- Job: ties the top edges of a chip conveyor's trough together where they change from a 32° climb to level.
- Datum: the line where the sloping and the level top faces meet.
- The side walls are 3 mm steel with inner faces 224 mm apart. Their tops are folded inwards, with a 3 mm inside radius, as ledges 3 mm thick, which leave 160 mm open between them.
- The ledges are interrupted at the knee: each stops about 3 mm short of it.
- Covers lie on top of the ledges, so only their undersides are free, as far as the covers' M5 weld nuts (10 mm across flats). The nearest are centred 40 mm from the knee on the level and 49 mm from it on the slope.
- Moving scrapers stay at least 39 mm below the top faces.
- Load: up to 30 kg hangs beyond the knee, 400 mm out; the trough is 180 mm deep there.
- Wet with coolant. 300 a year.

The ledges carry the top edge's tension, and the gap at the knee cuts them. The hanging head gives 30 × 9.81 × 0.4 = 118 N m, which over 180 mm of depth is about 650 N of pull. One plate under both pairs of ledges takes it across.

I make it from 3 mm S235, laser-cut and bent once by 32° with a 3 mm inside radius. The pull enters where the plate overlaps the ledges, so only 2 × 28 × 3 = 168 mm² of its section counts: about 4 N/mm² of tension, and about 23 N/mm² of bending because its middle lies 3 mm below the ledges'. S235 yields at 235 N/mm², so the weld length sets the size: each leg runs 30 mm from the knee, which stops 3 mm short of the nearest weld nut. At 216 mm wide it overlaps each ledge by 28 mm and stays 4 mm off each wall, clear of the fold's inside radius. Its underside lies 6 mm below the top faces, far above the scrapers. It is welded in and coated with the trough.

The part in build123d (millimetres):

```python
"""Knee bridge. Lies under both pairs of ledges and carries the top edge's pull across their mitre.
X = 0 is the trough's middle, Y runs from its tail and Z = 0 is the level top faces: the line where the top faces meet lies at Y = 716.1, Z = 0."""

from math import atan2, cos, degrees, radians, sin, tan
from build123d import *

WALL = 3
TAIL_TOP = 135
HEAD_TOP = 420
TOP_BEND_Y, TOP_ANGLE = 260, 32
TOP_KNEE_Y = TOP_BEND_Y + (HEAD_TOP - TAIL_TOP) / tan(radians(TOP_ANGLE))
BRIDGE_WIDTH, BRIDGE_LEG = 216, 30


def step(point, heading, length):
    return (point[0] + length * cos(radians(heading)), point[1] + length * sin(radians(heading)))


def mitre(angle):
    """How far a corner of that angle shifts along its legs for each millimetre of offset."""
    return tan(radians(angle / 2))


def headings(points):
    return [degrees(atan2(b[1] - a[1], b[0] - a[0])) for a, b in zip(points, points[1:])]


def turned(before, after):
    return (after - before + 180) % 360 - 180


def beside(points, radii, gap):
    """The line with rounded corners that runs gap to the left of the given one."""
    ways = headings(points)
    turns = [0, *(turned(a, b) for a, b in zip(ways, ways[1:])), 0]
    moved = [step(p, way + 90 + turn / 2, gap / cos(radians(turn / 2))) for p, way, turn in zip(points, [ways[0], *ways], turns)]
    return moved, [r - gap if turn > 0 else r + gap for r, turn in zip(radii, turns[1:])]


def strip(plane, points, radii, near, far):
    """Section of bent metal whose faces lie near and far to the left of a line with rounded corners."""
    (a, a_radii), (b, b_radii) = beside(points, radii, near), beside(points, radii, far)
    with BuildSketch(plane) as section:
        with BuildLine():
            FilletPolyline(a, radius=a_radii)
            FilletPolyline(b, radius=b_radii)
            Line(a[0], b[0])
            Line(a[-1], b[-1])
        make_face()
    return section.sketch


knee = (TOP_KNEE_Y + WALL * mitre(TOP_ANGLE), -WALL)
with BuildPart() as part:
    extrude(strip(Plane.YZ, [step(knee, 180 + TOP_ANGLE, BRIDGE_LEG), knee, step(knee, 0, BRIDGE_LEG)], [2 * WALL], -WALL, 0), BRIDGE_WIDTH / 2, both=True)

result = part.part
```
